- Job: a 32-tooth belt wheel in two small drives of a robot arm. It sits on motor shafts and on one reducer input.
- Belt: HTD 3M, 6 mm wide, slipped on from the free end of the shaft. On the motor shafts the wheel's flange lies toward the motor; on the reducer input the wheel sits the other way round, with its flange at the shaft's free end.
- Shaft: 8 mm, with a 3 × 3 × 7 mm key sunk 1.8 mm into it. The shortest shaft stands out 10.2 mm.
- Load: 0.94 N m at peak, in both directions, at up to 5,630 rpm.
- It must not creep along the shaft.
- Environment: dry, inside a sealed housing.
- Quantity: 900 a year.

The peak torque pulls the belt with 0.94 / 0.0153 = 61 N, so aluminium is strong enough and keeps inertia low. I turn the wheel from 6061, mill the 32 grooves and broach the keyway.

The toothed part is 29.8 mm across and 7 mm long, which gives a 6 mm belt 1 mm to spare. One flange, 34 mm across and 1.5 mm thick, guides the belt on one side; the flange of the belt's other wheel faces the opposite way and guides it on the other. On a motor shaft the open end lies outward, so the belt slips on. On the reducer input the loose belt goes over the flange first, and then onto the motor's wheel. The whole wheel is 8.5 mm long and fits the 10.2 mm shaft.

The key carries the torque: 0.94 N m at 4 mm radius is 235 N, on 1.2 × 7 mm of key side, or 28 MPa. An M3 set screw presses on the key's back and stops creep without marking the shaft. It enters in line with a groove and sits below the teeth.

The part in CadQuery (millimetres):

```python
"""Pulley 32."""

import math
import cadquery as cq

LEAD_IN = 0.4  # a lead-in chamfer
BELT_PITCH = 3
PITCH_LINE = 0.38
GROOVE = 2
GROOVE_DEPTH = 1.25
PULLEY_FLANGE = 1.5
KEY = (3, 1.8, 7)  # DIN 6885 key: square, depth in the shaft, length
KEY_ROOM = 0.2
SET_SCREW = 3

teeth = 32
bore, belt_width = 8, 6

pulley_d = teeth * BELT_PITCH / math.pi - 2 * PITCH_LINE
pulley_length = PULLEY_FLANGE + belt_width + 1
groove_radius = (pulley_d + GROOVE) / 2 - GROOVE_DEPTH
key_top = bore / 2 - KEY[1] + KEY[0]  # how far a key's back lies from the axis

# flange, barrel and bore, with their edges broken
piece = (
    cq.Workplane("XY")
    .circle(round(pulley_d + 4) / 2)
    .extrude(PULLEY_FLANGE)
    .edges("%CIRCLE")
    .chamfer(LEAD_IN)
    .faces(">Z")
    .workplane()
    .circle(pulley_d / 2)
    .extrude(pulley_length - PULLEY_FLANGE)
    .faces(">Z")
    .edges()
    .chamfer(LEAD_IN)
    .faces(">Z")
    .workplane()
    .hole(bore)
    .edges("%CIRCLE")
    .edges(cq.selectors.RadiusNthSelector(0))
    .chamfer(LEAD_IN)
)

# belt grooves
grooves = (
    cq.Workplane("XY", origin=(0, 0, PULLEY_FLANGE))
    .polarArray(groove_radius + GROOVE / 2, 0, 360, teeth)
    .slot2D(2 * GROOVE, GROOVE)
    .extrude(pulley_length)
)

keyway = cq.Workplane("XY").rect(key_top + KEY_ROOM, KEY[0], centered=(False, True)).extrude(pulley_length)

set_screw = (
    cq.Workplane("YZ", origin=(0, 0, (PULLEY_FLANGE + pulley_length) / 2))
    .circle(SET_SCREW / 2)
    .extrude(pulley_d / 2)
)

result = piece.cut(grooves).cut(keyway).cut(set_screw, clean=False)
```
